Six posts hang a motor plate under the index table of a wafer grinder. They stand on a 500 mm circle, evenly spaced. The table's underside has M10 threads there, 22 mm deep. The plate's upper face must lie 127.5 mm below the table, level, because belts run between pulleys on the table's shafts and pulleys on the plate's motors. The plate is 9.5 mm thick with 11 mm holes, and M10 x 25 screws come up through it.

Each of the three belts can pull the plate sideways with 20 N m / 0.0573 m = 350 N, besides its standing tension. Their lines lie 120° apart, each 161 mm from the table's axis. The plate keeps parallel to the table as it is pulled. The space is dry, under the wet chamber, but room air is humid at times. Posts are fitted from below with ordinary spanners. We build 30 machines, so 180 posts, a year.

What matters here is equal length and a square seat, so each post is a piece of hexagon bar turned at both ends. The body is 127.47 mm long. The bar measures 22.2 mm across flats, so a 7/8 inch spanner grips it anywhere.

An M10 stud, 16 mm long, goes into the table and stops short of the bottom of the 22 mm thread. A 3 mm relief of 7.8 mm diameter at its root lets the shoulder seat flat. The other end is tapped M10, 25 mm deep; the plate's screw uses about 15 mm of it.

Two belts at full pull put up to 350 / 6 + 700 x 161 / 1500 = 133 N on a post. The standing tension of all three twists the plate too: at 350 N a belt, both strands together, the least that keeps the slack strand from hanging loose, it adds 1050 x 161 / 1500 = 113 N. Adding it in full is on the safe side, since under load one strand gains what the other loses. In all, 246 N bend a post with 246 x 127 / 2 = 15 600 N mm. The relief alone would see 15 600 / 46.6 = 335 MPa, and its mild steel yields at 235, so the shoulder must be tight. Tightened with 15 N m, the stud pulls with about 6.8 kN. The shoulder's seat, 21 mm outside and 10 mm inside, has a section modulus of 3.2 mm times its area, so it starts to lift only at 6800 x 3.2 = 22 000 N mm. It must not be much tighter: the relief then carries 6800 / 47.8 = 142 MPa of pull, and about 190 with the twist of tightening. On a spanner 250 mm long, 15 N m is a light pull of 60 N; a hard one would stretch the relief. Zinc plating is enough in the dry space.

The model, in OpenSCAD:

```openscad
// Drive post, drawn upside down: the table's underside is z = 0, and the plate's upper face is z = length.

$fn = 96;

PLATE_10 = 9.53;
BEVEL = 1;
DEEP = 25;  // blind tapped M10 hole
TABLE_Z = 1005;
TABLE_T = 30;
CHUCK_Z = 1100;
HEX_BAR = 22.225;
DRIVE_PLATE_Z = -262;
DRIVE_POST_L = TABLE_Z - TABLE_T - (CHUCK_Z + DRIVE_PLATE_Z + PLATE_10);

POST_STUD = 16;
POST_RELIEF = [7.8, 3];  // diameter, width
POST_D = 26;
POST_CORNER = [2.5, 1.5];  // across, along

length = DRIVE_POST_L;
screw = 10;
eps = 0.01;

module hexagon(across, z0, z1) {
    translate([0, 0, z0])
        cylinder(h = z1 - z0, r = across / 2 / cos(30), $fn = 6);
}

// A post that stands on z = 0 with its relieved M10 stud below.
module post_outside(length) {
    rotate_extrude()
        polygon([
            [0, -POST_STUD],
            [screw / 2 - BEVEL, -POST_STUD],
            [screw / 2, -POST_STUD + BEVEL],
            [screw / 2, -POST_RELIEF[1]],
            [POST_RELIEF[0] / 2, -POST_RELIEF[1]],
            [POST_RELIEF[0] / 2, 0],
            [POST_D / 2 - POST_CORNER[0], 0],
            [POST_D / 2, POST_CORNER[1]],
            [POST_D / 2, length - POST_CORNER[1]],
            [POST_D / 2 - POST_CORNER[0], length],
            [0, length]
        ]);
}

difference() {
    intersection() {
        post_outside(length);
        hexagon(HEX_BAR, -POST_STUD - 1, length + 1);
    }
    translate([0, 0, length - DEEP])
        cylinder(h = DEEP + eps, d = screw);
}
```
